Two of these join a scanning carriage to its guide rods, one on each side, and the same part should serve both. Each holds a ball bushing, 19 mm outside and 55 mm long, with two circlip grooves, 1.3 mm wide, whose inner edges are 41.4 mm apart; the circlips are 1.2 mm thick. The bushing's axis runs 14 mm above the top of the carriage, a 6 mm aluminium plate that can be drilled and tapped to suit. The plate's edge lies inside the rod's axis, by 12 mm on one side and 28 mm on the other.

An acrylic disc hangs 32 mm above the plate. A patient's push can load one bushing with 60 N up or down. The bushing must stand in line with its rod without being adjusted, since no one can reach it once the disc is on. Four are needed a year.

The bushing needs a round seat and a foot that reaches the further plate edge. So the part is a 26 x 26 mm block with a wing to one side, milled from aluminium 6061-T6; turned round, it fits the other rod.

The block is 41.1 mm long and sits between the two circlips with 0.3 to 0.5 mm of play, so the bushing needs no other fixing. At 26 mm high it stays 6 mm below the disc, with 2.5 mm of wall above the 19 mm bore.

The wing is 7 mm thick and reaches 40 mm from the axis. Its two M4 screws sit at 34 mm, inside both plate edges. There 60 N bends it with 2 N m; between the holes 26 mm of width is left, so the stress is 2,040/(26 × 7²/6) = 10 MPa.

Two dowels 32 mm apart set the direction. Their 0.02 mm clearance lets the bushing stray by only 0.03 mm over its length.

CAD program (FreeCAD, mm):

```python
"""Runner housing."""

import FreeCAD as App
import Part
from FreeCAD import Vector

UP = Vector(0, 0, 1)
BACK = Vector(0, 1, 0)
SIDES = (-1, 1)
CLEARANCE = {2: 2.4, 2.5: 2.9, 3: 3.4, 4: 4.5, 5: 5.5, 6: 6.6}
lead_in = 0.3
dowel_d = 3
dowel_slip = dowel_d + 0.02
rod_z = 462
carriage_z = 442
carriage_t = 6
carriage_top = carriage_z + carriage_t
runner_d = 19
groove_span = 41.4
housing_l, housing_w, housing_h, wing_l, wing_t = groove_span - 0.3, 26, 26, 40, 7
housing_bolts, housing_dowels = ([(-34, s * y) for s in SIDES] for y in (8, 16))  # the dowels set each bushing in line with its rod


def level(points, z):
    return [Vector(x, y, z) for x, y in points]


def block(x, y, z):
    """A box between two values on each axis."""
    return Part.makeBox(x[1] - x[0], y[1] - y[0], z[1] - z[0], Vector(x[0], y[0], z[0]))


def span(width):
    return (-width / 2, width / 2)


def drill(points, way, d, depth):
    return [Part.makeCylinder(d / 2, depth, point, -way) for point in points]


def bore(point, way, d, depth):
    """A fitting hole with a lead-in."""
    mouth = Part.makeCone(d / 2 + lead_in, d / 2, lead_in, point, -way)
    hole = Part.makeCylinder(d / 2, depth - lead_in, point - way * lead_in, -way)
    return [mouth, hole]


part = block((-wing_l, housing_w / 2), span(housing_l), (0, wing_t))
part = part.fuse(block(span(housing_w), span(housing_l), (0, housing_h))).removeSplitter()

tools = bore(Vector(0, housing_l / 2, rod_z - carriage_top), BACK, runner_d, housing_l)
tools += drill(level(housing_bolts, wing_t), UP, CLEARANCE[4], wing_t)
tools += drill(level(housing_dowels, wing_t), UP, dowel_slip, wing_t)
for tool in tools:
    part = part.cut(tool)

result = part.removeSplitter()
Part.show(result)
```
